Please draw the belt pulley that sits on a servo in a robot's turret and drives its elbow.

All heights are from the outer face of the servo's round horn.
- Horn: Ø20, 2.5 mm thick, four tapped M3 holes on a Ø14 circle. It must centre the pulley.
- Belt: T5, 6 mm wide, to a 21-tooth pulley that turns one to one with yours. The belt's lane runs from 5 to 11.5 mm. The far pulley guides the belt on one side only.
- Outer end: a metal stub with a Ø21 flange seats at 12.5 mm. Its spigot, Ø6.47 and 2 mm long, enters your pulley and must run true. M3 screws pass through stub and pulley into the horn.
- A fixed plate begins at 13.5 mm.

The servo stalls at 1.75 N m. Indoors, ten a year.

One to one with a 21-tooth partner fixes 21 teeth, so the pitch radius is 16.7 mm. At stall the belt pulls 1.75 N m / 16.7 mm = 105 N, spread over about ten teeth. Printed PETG carries that, and the odd length needed between horn and stub isn't a catalogue size.

The far pulley guides the belt on one side only, so this one has a 1 mm flange on both sides, Ø35.8. The outer flange is also the face for the stub, 1 mm short of the fixed plate.

A pocket 1 mm deep and 20.3 mm wide centres the pulley on the horn. The 6.5 mm bore is reamed after printing, because it sets how true the stub sits in the pulley. Pocket and screw holes still let both sit about 0.1 mm off the horn's axis, so the stub is trued with a dial gauge as the screws are tightened. Four 3.2 mm holes let the screws clamp stub, pulley and horn as one. It is printed on its outer flange.

The part in FreeCAD (millimetres):

```python
"""Elbow pulley. z = 0 is the underside of the servo's ears; the horn's outer face lies at z = 17, and z points toward the stub."""

import math
import FreeCAD as App
import Part
from FreeCAD import Vector

FIT = 0.3  # on the diameter of a printed pocket
LEAD_IN = 0.4
HORN_D = 20
HORN_TOP = 17
HORN_PCD = 14
HORN_POCKET = 1
PITCH, GROOVE_PLAY, FLANGE_T, FLANGE_RISE = 5, 0.1, 1, 0.7  # FLANGE_RISE is above the pitch line; this pulley's flanges stand 0.5 higher still
T5 = dict(line=0.5, tooth=[(0.9, 1.2), (1.3, 0)])
RELAY_TEETH = 21
UPRIGHT_Y, UPRIGHT_T = 25.5, 5
CARRIER_T = 6
SERVO_EAR_Y = UPRIGHT_Y - UPRIGHT_T - CARRIER_T
PULLEY_TOP, PULLEY_BORE = 29.5, 6.5
LARGE_WHEEL = (-14, -7.5)


def polar(radius, angle):
    return radius * math.cos(math.radians(angle)), radius * math.sin(math.radians(angle))


def layer(face, z0, z1):
    """Extrudes a face between two heights."""
    return face.translated(Vector(0, 0, z0)).extrude(Vector(0, 0, z1 - z0))


def barrel(d, z0, z1, x=0, y=0):
    """A boss or a bore between two heights."""
    return Part.makeCylinder(d / 2, z1 - z0, Vector(x, y, z0))


def seat(d, mouth, floor):
    """A bore with a lead-in chamfer at its mouth."""
    lead_in = Part.makeCone(d / 2 + LEAD_IN, d / 2, LEAD_IN, Vector(0, 0, mouth))
    return barrel(d, mouth + LEAD_IN, floor).fuse(lead_in)


def ring_of(pcd, start=45):
    return [polar(pcd / 2, start + 90 * k) for k in range(4)]


def pitch_radius(teeth):
    return teeth * PITCH / (2 * math.pi)


def flange_d(teeth):
    return 2 * (pitch_radius(teeth) + FLANGE_RISE)


def pulley_outline(profile, teeth, first=0):
    """One groove lies at the angle first."""
    (tip, depth), (root, _) = profile["tooth"]
    radius = pitch_radius(teeth) - profile["line"]
    # the last point carries the groove clear of the rim
    half = [(-depth - GROOVE_PLAY, tip + GROOVE_PLAY), (0, root + GROOVE_PLAY), (1, root + GROOVE_PLAY)]
    points = [Vector(radius + x, -y, 0) for x, y in half]
    points += [Vector(radius + x, y, 0) for x, y in half[::-1]]
    groove = Part.Face(Part.makePolygon(points + points[:1]))
    grooves = [groove.rotated(Vector(0, 0, 0), Vector(0, 0, 1), first + 360 * k / teeth) for k in range(teeth)]
    disc = Part.Face(Part.Wire(Part.makeCircle(radius)))
    return disc.cut(grooves).Faces[0]


def horn_seat(top):
    """The pocket and screw holes of a wheel that sits on a round horn."""
    return [
        seat(HORN_D + FIT, HORN_TOP - HORN_POCKET, HORN_TOP),
        barrel(PULLEY_BORE, HORN_TOP, top),
    ] + [barrel(3.2, HORN_TOP, top, x, y) for x, y in ring_of(HORN_PCD)]


def servo_pulley(profile, teeth, start, end):
    """A flanged pulley on a round horn, its teeth between two heights above the servo's ears."""
    pulley = barrel(HORN_D + 5, HORN_TOP - HORN_POCKET, start - FLANGE_T).multiFuse([
        barrel(flange_d(teeth) + 1, start - FLANGE_T, start),
        layer(pulley_outline(profile, teeth), start, end),
        barrel(flange_d(teeth) + 1, end, PULLEY_TOP),
    ]).removeSplitter()
    return pulley.cut(horn_seat(PULLEY_TOP)).removeSplitter()


result = servo_pulley(T5, RELAY_TEETH, *[SERVO_EAR_Y - z for z in LARGE_WHEEL[::-1]])
Part.show(result)
```
